A carriage on a short profile rail must be stopped at the inner end of its travel, without anything touching its plastic end caps.

Datum: the rail's mounting face, at a point on the rail's centreline 56.5 mm inward from the stopped carriage's middle. The rail, 20 mm wide and 17.5 mm high, runs on through this point. The carriage is 77 mm long, 44 mm wide and 30 mm high. On top of it sits a steel lug, 50 mm long, 44 mm wide and 11 mm thick, centred.

Two M8 holes pass through the mounting plate at the datum, 18 mm to either side of the rail's centreline. The plate is 17 mm thick, with 8 mm of threaded steel behind.

If the robot's two halves pull against each other, the lug pushes with 5.2 kN along the rail. Moving bars pass 60 mm above the face. Garage damp. 200 a year.

Only the steel lug may be hit, and it sits above and 13.5 mm behind the end cap. So the block carries a nose that reaches over the cap. Its tip is 31.5 mm from the screws, where the lug's edge arrives, while the block's own face stays 3 mm short of the cap. The nose is 8 mm thick, starts 3 mm above the carriage and ends flush with the lug at 41 mm. It bears at about 5,200 / (8 × 44) = 15 MPa, so aluminium is enough, and it doesn't rust.

The block is 30 × 60 mm at the foot. A 22 × 19 mm arch lets it straddle the rail.

The push acts 37 mm up and tries to tip the block about its edge, 15 mm from the screws. Each M8 sees 5.2 × 37 / 15 / 2 = 6.4 kN. Their heads sit in counterbores 25 mm above the face, so M8 × 50 screws reach the steel. It is milled and tumbled.

The part in build123d (millimetres):

```python
"""Link stop block."""

from functools import cache
from build123d import *

RAIL = (220, 20, 17.5)
CARRIAGE = (77, 44, 30)
LUG_BASE = (50, 44, 11)
LINK_STOP, LINK_STOP_GAP, LINK_STOP_SEAT = (30, 60), 3, 25  # its foot, its room round the carriage, and the height of its screws' seats
CLEARANCE = {3: 3.4, 4: 4.5, 5: 5.5, 6: 6.6, 8: 9, 10: 11}
COUNTERBORE = {4: 8, 5: 10, 6: 11, 8: 14.5, 10: 17.5}
ON_BASE = (Align.CENTER, Align.CENTER, Align.MIN)
RAIL_PLATE_ROWS = (-18, 18)


def tops(points, z):
    return [Pos(x, y, z) for x, y in points]


def half_section(*corners):
    """Half of a round piece, from its corners as (diameter, z)."""
    with BuildSketch(Plane.XZ) as half:
        Polygon(*[(d / 2, z) for d, z in corners], align=None)
    return half.sketch


def holes(places, *wall):
    """Cuts a hole down the -z of each place; wall lists (diameter, depth) from the mouth inward."""
    cutter = Solid.revolve(half_section((0, 0), *[(d, -deep) for d, deep in wall], (0, -wall[-1][1])).face(), 360, Axis.Z)
    add([place * cutter for place in places], mode=Mode.SUBTRACT)


def counterbored(places, d, head, depth):
    holes(places, (COUNTERBORE[d], 0), (COUNTERBORE[d], head), (CLEARANCE[d], head), (CLEARANCE[d], depth))


LINK_STOP_NOSE_Z, LINK_STOP_ARCH = CARRIAGE[2] + LINK_STOP_GAP, (RAIL[1] + 2, RAIL[2] + 1.5)


@cache
def make_link_stop_block():
    """It straddles the rail, and its nose reaches over the carriage's plastic end cap to the steel lug."""
    height, reach = CARRIAGE[2] + LUG_BASE[2], (LINK_STOP[0] + CARRIAGE[0] - LUG_BASE[0]) / 2 + LINK_STOP_GAP
    with BuildPart() as block:
        Box(*LINK_STOP, height, align=ON_BASE)
        with Locations((0, 0, LINK_STOP_NOSE_Z)):
            Box(reach, LINK_STOP[1], height - LINK_STOP_NOSE_Z, align=(Align.MIN, Align.CENTER, Align.MIN))
        Box(LINK_STOP[0], *LINK_STOP_ARCH, align=ON_BASE, mode=Mode.SUBTRACT)
        counterbored(tops([(0, z) for z in RAIL_PLATE_ROWS], height), 8, height - LINK_STOP_SEAT, height)
    return block.part


result = make_link_stop_block()
```
